A hub-motor wheel is closed on each side by one of these, and each holds one of the wheel's two bearings. Distances run outward from the wheel's mid-plane.

The sealed 6002 bearing (15 × 32 × 9 mm) occupies 5.5 to 14.5 mm; its outer ring turns with the wheel. The rim's face is at 12.5 mm, with a 94 mm bore, 110 mm outside and six M3 threads on a 101 mm circle. Stator coils reach 9 mm out, between radii 29 and 39.5 mm. A fixed steel arm stands at 18 mm. On one side of the wheel, an encoder ring of 38.2 mm bore and 44 mm outside, 3 mm thick, must sit concentric at 5.5 to 8.5 mm.

In a hard turn the bearing sees about 330 N radially. The air gap inside the motor is 0.5 mm, so the bearing must run true to the rim. Wet floors; 8,000 a year.

At 8,000 a year a die pays, and A380 aluminium carries the bearing and sheds motor heat. Casting alone is not true enough, so the bearing seat, spigot and joint face are turned in one chucking.

The disc is 3.5 mm thick and ends at 16 mm, 2 mm short of the arm. That leaves no room for screw heads, so the six holes are countersunk. The spigot, 93.96 mm across and 2 mm deep, centres the cover in the rim.

A hub reaches inward to 5.5 mm. Its seat is 31.99 mm for a press fit, since the outer ring turns with the wheel while the load keeps its direction: a loose ring would creep round in its seat. A 1.5 mm lip stops the bearing on the outside. The hub's outer face, 38 mm at its nose, centres the encoder ring.

Six ribs stiffen the disc. They are only 1.8 mm high and stay 1.7 mm clear of the coils.

The part in FreeCAD (millimetres):

```python
"""Wheel cover."""

import math

import FreeCAD as App
import Part
from FreeCAD import Vector

RIM_R, RIM_BORE, RIM_W, COVER_T, COVER_PCD, COVER_SCREWS = 55, 94, 25, 3.5, 101, 6
BEARING_Z = 5.5
WHEEL_BEARING = (15, 20.4, 32, 9)
BEARING_GRIP = 0.01  # outer rings are pressed in, N7


def rect(u0, u1, v0, v1, z):
    return Part.makePolygon([Vector(u0, v0, z), Vector(u1, v0, z), Vector(u1, v1, z), Vector(u0, v1, z), Vector(u0, v0, z)])


def turned(*corners):
    """A solid of revolution about Z, through corners (r, z)."""
    points = [Vector(r, 0, z) for r, z in corners]
    face = Part.Face(Part.makePolygon(points + points[:1]))
    return face.revolve(Vector(0, 0, 0), Vector(0, 0, 1), 360)


def ring_of(shape, count):
    """Copies of a shape, evenly spaced about Z."""
    return [shape.rotated(Vector(0, 0, 0), Vector(0, 0, 1), 360 * k / count) for k in range(count)]


RIM_Z0, COVER_Z = RIM_W / 2, RIM_W / 2 + COVER_T


def make_wheel_cover():
    seat, lip, spigot = (WHEEL_BEARING[2] - BEARING_GRIP) / 2, BEARING_Z + WHEEL_BEARING[3], RIM_BORE / 2 - 0.02
    cover = turned((seat - 2, COVER_Z), (RIM_R - 0.2, COVER_Z), (RIM_R - 0.1, RIM_Z0), (spigot, RIM_Z0), (spigot, RIM_Z0 - 2),
                   (spigot - 3, RIM_Z0 - 2), (spigot - 3.2, RIM_Z0), (seat + 3.2, RIM_Z0), (seat + 3, BEARING_Z), (seat + 0.5, BEARING_Z),
                   (seat, BEARING_Z + 0.5), (seat, lip), (seat - 2, lip))
    # inner corners under the web, at the spigot and at the bearing seat
    corners = [e for e in cover.Edges if isinstance(e.Curve, Part.Circle)
               and abs(e.Curve.Center.z - RIM_Z0) < 1e-4 and e.Curve.Radius < spigot - 3.1]
    cover = cover.makeFillet(1, corners)

    # ribs
    depth = 1.8
    d = depth * math.tan(math.radians(2))
    rib = Part.makeLoft([rect(seat + 2, spigot - 2, -1.2, 1.2, RIM_Z0),
                         rect(seat + 2 + d, spigot - 2 - d, -1.2 + d, 1.2 - d, RIM_Z0 - depth)], True, True)
    cover = cover.fuse(ring_of(rib, COVER_SCREWS)).removeSplitter()

    # the gate is trimmed on this flat
    flat = Part.makeBox(20, 0.8, COVER_T + 1, Vector(-10, RIM_R - 0.4, RIM_Z0 - 1))

    hole = turned((0, RIM_Z0 - 1), (1.7, RIM_Z0 - 1), (1.7, COVER_Z - 1.8), (3.5, COVER_Z), (0, COVER_Z))
    hole = hole.translated(Vector(COVER_PCD / 2, 0, 0))
    return cover.cut([flat] + ring_of(hole, COVER_SCREWS))


result = make_wheel_cover()
Part.show(result)
```
